- Cross rib that holds the soft skin of a robotic fish's tail in shape. Five needed a year.
- Datum: y from the middle, z up from the tail's centreline. The rib has 6 mm of length along the fish, between floats.
- Skin: its inside at the rib's rear face is about 45 half wide and runs from z −59 to 69. Two lugs in the skin, 14 wide, hook ahead of the rib at back and belly.
- Spine: a bar 16 wide with its underside at z −25, with an M3 thread there that faces down.
- The rib slides on from behind over a servo 20 wide (z −10 to 16), a gear 34 across (z 20 to 28) and a 3.5 cable at y 14, z −7.
- Flooded with fresh water. The tail should gain no weight in water.

Polypropylene is slightly lighter than water, so the rib costs no ballast or foam, and it doesn't soak. It is cut from 6 mm sheet, with an outline that follows the skin's inside and gives the skin's lugs a firm edge to hook on.

The opening is stepped to what has to pass: 16.3 wide at the spine, 22 at the servo, 36 at the gear, and 37 in a low band for the cable. The narrow part holds the rib sideways on the spine, with 0.15 of play on each side.

Under the spine a bridge 8 high bears against its underside. An M3 screw goes up through it from a notch 7 wide, so the rib can be fitted after the servo. The 3.4 hole leaves 1.3 of plastic on each side, which is enough to hold the rib in place but not for a hard pull on the screw.

The model, in FreeCAD:

```python
"""Front rib, laid flat: x is the brief's y, y is the brief's z, and z runs aft from the rib's front face."""

import math
import FreeCAD as App
import Part
from FreeCAD import Vector

BODY = [
    (7, 20, -23, -1, -12, 2.4, 2.4),
    (12, 30, -28, 12, -10, 2.6, 2.4),
    (19, 37, -32, 23, -7, 2.8, 2.4),
    (31, 43, -37, 33, -3, 2.9, 2.3),
    (52, 51, -45, 47, 3, 2.9, 2.2),
    (88, 61, -57, 67, 11, 2.8, 2.2),
    (130, 69, -73, 85, 16, 2.5, 2.1),
    (190, 78, -90, 102, 20, 2.2, 2.1),
    (260, 82, -101, 112, 21, 2.1, 2.1),
    (315, 82, -101, 114, 21, 2.1, 2.15),
    (380, 79, -101, 111, 20, 2.1, 2.15),
    (440, 72, -90, 102, 16, 2.1, 2.2),
    (480, 64, -79, 92, 13, 2.1, 2.2),
    (550, 46, -60, 70, 8, 2.1, 2.2),
    (620, 29, -48, 52, 3, 2.2, 2.2),
    (655, 19, -47, 49, 1, 2.2, 2.2),
    (682, 7, -48, 48, 0, 2.4, 2.4),
]
SKIN = 2.5  # silicone wall
UNDER_SKIN = SKIN + 0.15
J1_X = 480
J1_Z = 10
ARM_L = 57
ARM_Z = 35
SPINE_T = 16
SPINE_KEEL = J1_Z - ARM_Z
RIB_T = 6
RING_T = 25
RIB_SEAT = 8
REAR_WINDOW = [(SPINE_T + 0.3, SPINE_KEEL, 0), (22, -11, 19), (36, 19, 29)]
FRONT_WINDOW = [*REAR_WINDOW, (37, -11, -3)]
RIB_X = [J1_X + ARM_L + k * (RIB_T + 2 * RING_T) for k in range(2)]
CLEAR = {3: 3.4, 4: 4.5, 5: 5.5, 6: 6.6}


def blend(table, x):
    """The row of a table at x, on curves that never overshoot it."""
    k = min(max(sum(row[0] <= x for row in table) - 1, 0), len(table) - 2)
    h = table[k + 1][0] - table[k][0]
    t = (x - table[k][0]) / h

    def rate(i, c):
        return (table[i + 1][c] - table[i][c]) / (table[i + 1][0] - table[i][0])

    def slope(i, c):
        p, q = rate(max(i - 1, 0), c), rate(min(i, len(table) - 2), c)
        return 2 * p * q / (p + q) if p * q > 0 else 0

    return [(1 + 2 * t) * (1 - t) ** 2 * table[k][c] + t * (1 - t) ** 2 * h * slope(k, c) + t * t * (3 - 2 * t) * table[k + 1][c] + t * t * (t - 1) * h * slope(k + 1, c)
            for c in range(1, len(table[0]))]


def station(x):
    here = blend(BODY, x)
    return here, [math.hypot(1, 2 * (b - a)) for a, b in zip(here[:3], blend(BODY, x + 0.5))]


def flank(x, angle, depth=0):
    """The point of the body at x, at an angle up from the left flank, so deep under the surface, laid flat."""
    (half, belly, back, widest, upper, lower), lean = station(x)
    c, s = math.cos(math.radians(angle)), math.sin(math.radians(angle))
    high, n = (back - widest - depth * lean[2], upper) if s > 0 else (widest - belly - depth * lean[1], lower)
    r = (abs(c) ** n + abs(s) ** n) ** (1 / n)
    return Vector(-(half - depth * lean[0]) * c / r, widest + high * s / r, 0)


def hoop(x, depth, count=24):
    points = [flank(x, 277.5 + 360 * k / count, depth) for k in range(count)]
    curve = Part.BSplineCurve()
    curve.interpolate(Points=points, PeriodicFlag=True, Parameters=[float(k) for k in range(count + 1)])
    return curve


def keel_parameter(curve, across, count=24):
    """Where the hoop's last span, which runs from right to left under the keel, is so far across."""
    low, high = count - 1.0, float(count)
    for _ in range(50):
        middle = (low + high) / 2
        if curve.value(middle).x > across:
            low = middle
        else:
            high = middle
    return (low + high) / 2


def slotted_section(x, depth, wide, top, count=24):
    """The body's outline at a place along the fish, with a slot up from the keel."""
    curve = hoop(x, depth, count)
    left = keel_parameter(curve, -wide / 2, count)
    right = keel_parameter(curve, wide / 2, count)
    # an open curve round the body, from the slot's left side to its right side
    curve.segment(left, right + count)
    slot = Part.makePolygon([
        curve.EndPoint,
        Vector(wide / 2, top, 0),
        Vector(-wide / 2, top, 0),
        curve.StartPoint,
    ])
    return Part.Face(Part.Wire([curve.toShape()] + slot.Edges))


def opening(window):
    boxes = [Part.makeBox(wide, high - low, RIB_T + 2, Vector(-wide / 2, low, -1))
             for wide, low, high in window]
    return boxes[0].multiFuse(boxes[1:]).removeSplitter()


x = RIB_X[0]
window = FRONT_WINDOW

part = slotted_section(x + RIB_T, UNDER_SKIN, 7, SPINE_KEEL - RIB_SEAT).extrude(Vector(0, 0, RIB_T))
part = part.cut(opening(window))
part = part.cut(Part.makeCylinder(CLEAR[3] / 2, RIB_SEAT, Vector(0, SPINE_KEEL, RIB_T / 2), Vector(0, -1, 0)))

result = part
Part.show(result)
```
